Wire wound on a motor's stator tooth must not touch the steel where it turns over the end of the stack. One of these caps each end of each of twelve teeth. Radii are from the motor axis, heights from the end of the stack.

- Tooth: 9 mm wide from radius 42.5 to 53.2 mm; its shoe is 17.6 mm wide.
- A hole of 2.1 mm at radius 55.6 mm is free for locating.
- Paper slot liners, 0.25 mm thick, stand 2 mm high along both flanks of the tooth.
- Coil: 57 turns of 0.95 mm wire, built up to 7.5 mm, kept from spilling inward or outward.
- At one end of the stack, a circuit board rests at 11.5 mm, from radius 42.5 to 54.5 mm.
- The rotor turns inside radius 39.8 mm.
- 200 V winding at 110 °C, later cast in epoxy.
- 480,000 a year.

At 480,000 a year this is a moulding. PBT-GF30 V0 insulates, stands 110 °C and resists the pull of the wire.

Two cheeks 1.1 mm thick hold the coil between them. They are 11.5 mm high, and the outer one also carries the board. Between them runs a saddle, 9 mm wide and 3.2 mm high. With 7.5 mm of wire the coil reaches 10.7 mm and stays 0.8 mm clear of the board. The saddle's upper edges have a 1.2 mm radius, so that the 0.95 mm wire bends without a sharp corner.

The saddle is hollow underneath, which keeps its roof and sides near 1.1 mm and avoids sinks there. Its end walls, together with the cheeks, are 1.65 mm thick; a slight sink in them does no harm. The inner cheek ends at radius 41.4 mm, clear of the rotor. A foot on the yoke carries a 2 mm peg, which locates the part until the coil traps it.

The part in CadQuery (millimetres):

```python
"""Insulator."""

import math
import cadquery as cq

DRAFT = 1
DEEP_DRAFT = 2
CORE_DRAFT = 2.5
MOULD_DRAFT = 0.5
TOOTH_W = 9
SHOE_W = 17.6
SHOE_U = 42.5
YOKE_U = 53.2
INS_WALL, INS_CAP, INS_HEAD, INS_CAP_R, INS_BACK_W, INS_FOOT_W = 1.1, 3.2, 11.5, 1.2, 16, 4
PEG_U = 55.6
PEG_D = 2
PEG_L = 2


def lean(depth, angle=CORE_DRAFT):
    return depth * math.tan(math.radians(angle))


def cored_hole(d, depth, draft=CORE_DRAFT):
    """A round pin along -Z that narrows toward its tip; here it is the solid peg."""
    return (
        cq.Workplane("XZ")
        .polyline([(0, 0), (d / 2, 0), (d / 2 - lean(depth, draft), -depth), (0, -depth)])
        .close()
        .revolve(360, (0, 0, 0), (0, 1, 0))
    )


def make_insulator():
    """Caps one end of a tooth, between the cuffs of two slot liners; z = 0 is the end face of the stack."""
    half, top = TOOTH_W / 2, TOOTH_W / 2 - lean(INS_CAP, DRAFT)

    # Two cheeks, and the saddle that the wire runs over
    insulator = (
        cq.Workplane("YZ", origin=(SHOE_U - INS_WALL / 2, 0, 0))
        .polyline([(-half, 0), (half, 0), (top, INS_CAP), (-top, INS_CAP)])
        .close()
        .extrude(YOKE_U - SHOE_U + INS_WALL)
        .faces(">Z")
        .edges("|X")
        .fillet(INS_CAP_R)
    )
    for u, width in ((SHOE_U - INS_WALL / 2, SHOE_W), (YOKE_U + INS_WALL / 2, INS_BACK_W)):
        cheek = cq.Workplane("XY", origin=(u, 0, 0)).rect(INS_WALL, width).extrude(INS_HEAD, taper=MOULD_DRAFT)
        insulator = insulator.union(cheek)
    pocket = (
        cq.Workplane("XY", origin=((SHOE_U + YOKE_U) / 2, 0, 0))
        .placeSketch(
            cq.Sketch()
            .rect(YOKE_U - SHOE_U - INS_WALL, TOOTH_W - 2 * INS_WALL)
            .vertices()
            .fillet(INS_CAP_R)
        )
        .extrude(INS_CAP - INS_WALL, taper=DEEP_DRAFT)
    )
    insulator = insulator.cut(pocket)

    # Foot on the yoke, with the peg
    foot = (
        cq.Workplane("XY", origin=(PEG_U - INS_WALL / 3, 0, 0))
        .rect(PEG_D + 4 * INS_WALL / 3, INS_FOOT_W)
        .extrude(INS_WALL, taper=DRAFT)
    )
    peg = cored_hole(PEG_D, PEG_L).translate((PEG_U, 0, 0))
    return insulator.union(foot).union(peg)


result = make_insulator()
```
